Non-return flap for the outlet of a pool robot. When its pump blows, the flap must swing well clear, 70° or more. When the pump at the other end runs, it must shut by itself and keep unfiltered water out.

Datum: the centre of the mouth, on its face, with x square to the face and outward. The mouth's bore is 48 mm and its flat land reaches 54 mm. The face looks 20° upward. The hinge pin is 2 mm thick and 30 mm long, level across the top at x 1.3, 29.2 mm above the centre. A lug 10 mm wide and 4.6 mm round grips the pin's middle. Behind the face a pad, 30 mm wide with its top 27.2 mm above the centre, can serve as a stop.

The jet leaves at about 3 m/s; vanes in the throat turn it to about 5° above level, 15° below x. Suction can reach 7 kPa. Chlorinated water, 40,000 a year.

A spring would rob the jet, so weight and suction must shut it. That rules out polypropylene, which floats. Acetal sinks, and runs well on a steel pin.

The stop at full opening matters most. At 80° the flap points about 10° above level, so it still falls back when the flow stops. The knuckles have heels that meet the pad at that angle.

The disc is 54 mm across. A flat rim, 4 mm wide, lies on the land, and inside it the disc bulges outward as a shallow dish about 2.4 mm thick. Suction of 7 kPa over the bore presses it on with 13 N, which such a plate hardly feels.

Two knuckles, each 9.75 mm long, stand either side of the lug with 0.25 mm to spare. Their bores are 2.2 mm, loose enough for sand. The parting runs through the hinge, and two slides core the bores.

The model, in OpenSCAD:

```openscad
// Jet flap.
// Its origin is on the hinge; the knuckles' heels meet the nozzle when it is wide open.

$fn = 96;

MOUTH_R = 27;
MOUTH_BORE = 24;
FLAP_HINGE = [1.3, 29.2];  // ahead of the mouth, above its centre
FLAP_KNUCKLE = 2.3;
FLAP_LUG = 10;
FLAP_PIN_D = 2;
FLAP_PIN_L = 30;
FLAP_SWING = 80;

ahead = FLAP_HINGE[0];
above = FLAP_HINGE[1];

function turned_by(point, angle) = [
    point[0] * cos(angle) - point[1] * sin(angle),
    point[0] * sin(angle) + point[1] * cos(angle)
];

// Points from a to b; the arc bulges to the left for r > 0, to the right for r < 0.
function radius_arc(a, b, r, steps = 32) =
    let (
        chord = b - a,
        half = asin(norm(chord) / 2 / r),
        left = atan2(chord[0], -chord[1]),
        centre = (a + b) / 2 - r * cos(half) * [cos(left), sin(left)]
    )
    [for (i = [0 : steps])
        let (t = left + half * (1 - 2 * i / steps))
        centre + r * [cos(t), sin(t)]];

toe = turned_by([-1.6, MOUTH_R + 0.1 - above], -FLAP_SWING);
heel = turned_by([-3, MOUTH_R + 0.1 - above], -FLAP_SWING);

// a shallow dish with a flat sealing rim
module dish() {
    translate([0, 0, -above])
        rotate([0, 90, 0])
            rotate_extrude($fn = 192)
                polygon(concat(
                    radius_arc([2, 3.6 - ahead], [MOUTH_R - 1.2, 2.4 - ahead], 280),
                    [[MOUTH_R, 1.6 - ahead], [MOUTH_R, -ahead]],
                    radius_arc([MOUTH_BORE - 1, -ahead], [2, 1.2 - ahead], -195),
                    [[0, 1.2 - ahead], [0, 3.6 - ahead]]
                ));
}

module knuckle() {
    rotate([90, 0, 0])
        linear_extrude((FLAP_PIN_L - FLAP_LUG) / 2 - 0.25)
            difference() {
                union() {
                    circle(FLAP_KNUCKLE - 0.15);
                    polygon([[0, 0], toe, heel, [0, heel[1] + 0.1]]);
                    polygon([[-ahead, 0], [-ahead, -8], [1, -8], [1.8, 0]]);
                }
                circle(FLAP_PIN_D / 2 + 0.1);
            }
}

module jet_flap() {
    difference() {
        dish();
        cube([4 * FLAP_KNUCKLE, FLAP_LUG + 0.5, 2 * FLAP_KNUCKLE + 1.2], center = true);
    }
    for (y = [FLAP_PIN_L / 2, -FLAP_LUG / 2 - 0.25])
        translate([0, y, 0])
            knuckle();
}

jet_flap();
```
